Design the shaft of a 750 W hoist motor that runs at 3,000 rpm, gives 2.4 N m and peaks at 6 N m. From the drive end's tip, it carries a coupling hub of 11 mm bore at 0.5 to 11.5 mm with a 4 × 4 × 10 key, a 6203 bearing at 12.5 to 24.5, a rotor core of 24 mm bore at 71.5 to 129.5, a second 6203 at 149.5 to 161.5, and a brake hub of 14 mm bore at 172.5 to 190.5 with a 5 × 5 × 12 key. The rotor is pressed on from the drive end. The brake holds 6 N m and its hub must not creep off. The motor's cap leaves 214 mm of length; 2,000 shafts are needed a year.

Torque is small and stiffness comes with the bores, so plain C45 is enough. The shaft is turned from both ends, and its seats are ground between centres so that they run true to each other. Flat ends would give the centres nothing to bear in, so each end has a hole of 2 mm, 4 mm deep, with a 60° countersink to 4.25 mm.

Diameters rise from each end toward a 28 mm collar behind the rotor. The core presses on from the drive end over 24.05 mm, 0.05 mm more than its bore, until it meets the collar. Shoulders of 22 mm locate both bearings on 17 mm k6 seats.

The 11 mm end is the weakest. Below its 2.5 mm deep keyway about 8.5 mm of round section is left, so 6 N m gives about 50 N/mm² in shear. At the other end the brake hub sits on 13.97 mm against the bearing seat's step, and a circlip groove just behind it, 1.1 mm wide, keeps it there. The shaft is 194.5 mm long.

CAD program (build123d, mm):

```python
"""Motor shaft, along z from its drive end, whose tip is at z = 0.5."""

import math
from collections import namedtuple
from build123d import *

PX = (1, 0, 0)
PZ = (0, 0, 1)
K6 = 0.009
Key = namedtuple("Key", "width height length sunk")  # DIN 6885 A
X_BRAKE = 167
X_STACK = (72, 130)
X_REAR_BEARING = 150
BRAKE_HUB = (6, 24)
COUPLING_BORE = 11
COUPLING_HUB = 11
X_COUPLING = (-22, 12)
MOTOR_SHAFT = [(COUPLING_BORE - 0.03, X_COUPLING[1] - COUPLING_HUB - 0.5, X_COUPLING[1]), (17 + K6, X_COUPLING[1], 25), (22, 25, 70), (24.05, 70, X_STACK[1]), (28, X_STACK[1], 135),
               (22, 135, X_REAR_BEARING), (17 + K6, X_REAR_BEARING, X_BRAKE + BRAKE_HUB[0]), (13.97, X_BRAKE + BRAKE_HUB[0], 195)]
BRAKE_GROOVE = (13.4, 191, 192.1)
KEY_4 = Key(4, 4, 10, 2.5)
KEY_5 = Key(5, 5, 12, 3)
MOTOR_KEY = (KEY_4, COUPLING_BORE, 6.5)
BRAKE_KEY = (KEY_5, 14, 182)
CENTRE_HOLE = (2, 4.25, 4)  # DIN 332 A, for grinding between centres: drill, 60 degree countersink, depth


def corner_arc(before, corner, after):
    """Start, middle and end of the arc that rounds a corner (u, v, radius)."""
    at = Vector(corner[:2])
    if not corner[2]:
        return at, None, at
    a, b = (Vector(before[:2]) - at).normalized(), (Vector(after[:2]) - at).normalized()
    half = math.acos(a.dot(b)) / 2
    reach = corner[2] / math.tan(half)
    return at + a * reach, at + (a + b).normalized() * (corner[2] / math.sin(half) - corner[2]), at + b * reach


def neighbours(corners):
    """Each corner between the one before and the one after, counter-clockwise."""
    if sum(a[0] * b[1] - a[1] * b[0] for a, b in zip(corners, corners[1:] + corners[:1])) < 0:
        corners = corners[::-1]
    return zip(corners[-1:] + corners[:-1], corners, corners[1:] + corners[:1])


def outline(corners):
    """A face through corners (u, v, radius)."""
    arcs = [corner_arc(*three) for three in neighbours(corners)]
    edges = []
    for (start, middle, end), following in zip(arcs, arcs[1:] + arcs[:1]):
        if middle is not None:
            edges.append(Edge.make_three_point_arc(start, middle, end))
        edges.append(Edge.make_line(end, following[0]))
    return Face(Wire(edges))


def stepped(steps, edge=0.5, inside=False):
    """The line (radius, z) of steps (diameter, from, to), with a chamfer on each free corner."""
    line, out = [], -1 if inside else 1
    for k, (d, start, end) in enumerate(steps):
        for z, way, other in ((start, 1, k - 1), (end, -1, k + 1)):
            drop = out * (d - steps[other][0]) / 2 if 0 <= other < len(steps) else math.inf
            broken = edge and drop > 2 * edge and (drop == math.inf or not inside)
            line += [(d / 2 - out * edge, z), (d / 2, z + way * edge)][::way] if broken else [(d / 2, z)]
    return line


def half_section(outside, inside=None):
    """The face between two lines (radius, z), to be revolved about z."""
    inside = inside or [(0, outside[0][1]), (0, outside[-1][1])]
    return Plane.XZ * outline([(r, z, 0) for r, z in outside + inside[::-1]])


def turned(outside, inside=None):
    return Solid.revolve(half_section(outside, inside), 360, Axis.Z)


def ring(outside, inside, start, end):
    return turned(stepped([(outside, start, end)], 0), stepped([(inside, start, end)], 0))


def groove(d, start, end):
    return ring(d + 40, d, start, end)


def keyway(key, d, middle):
    """The pocket for a key, on the +x side of a shaft."""
    with BuildPart() as pocket:
        with BuildSketch(Plane((d / 2 - key.sunk, 0, middle), PZ, PX)):
            SlotOverall(key.length, key.width)
        extrude(amount=key.height)
    return pocket.part


def centre_hole(z, way):
    """The centre hole in a shaft's end at z; way, 1 or -1, leads into the shaft."""
    d, mouth, depth = CENTRE_HOLE
    cone = (mouth - d) / 2 / math.tan(math.radians(30))
    return turned([(mouth / 2, z), (d / 2, z + way * cone), (d / 2, z + way * depth)])


with BuildPart() as shaft:
    revolve(half_section(stepped(MOTOR_SHAFT)), Axis.Z)
    add([groove(*BRAKE_GROOVE), keyway(*MOTOR_KEY), keyway(*BRAKE_KEY)], mode=Mode.SUBTRACT)
    add([centre_hole(MOTOR_SHAFT[0][1], 1), centre_hole(MOTOR_SHAFT[-1][2], -1)], mode=Mode.SUBTRACT)

result = shaft.part
```
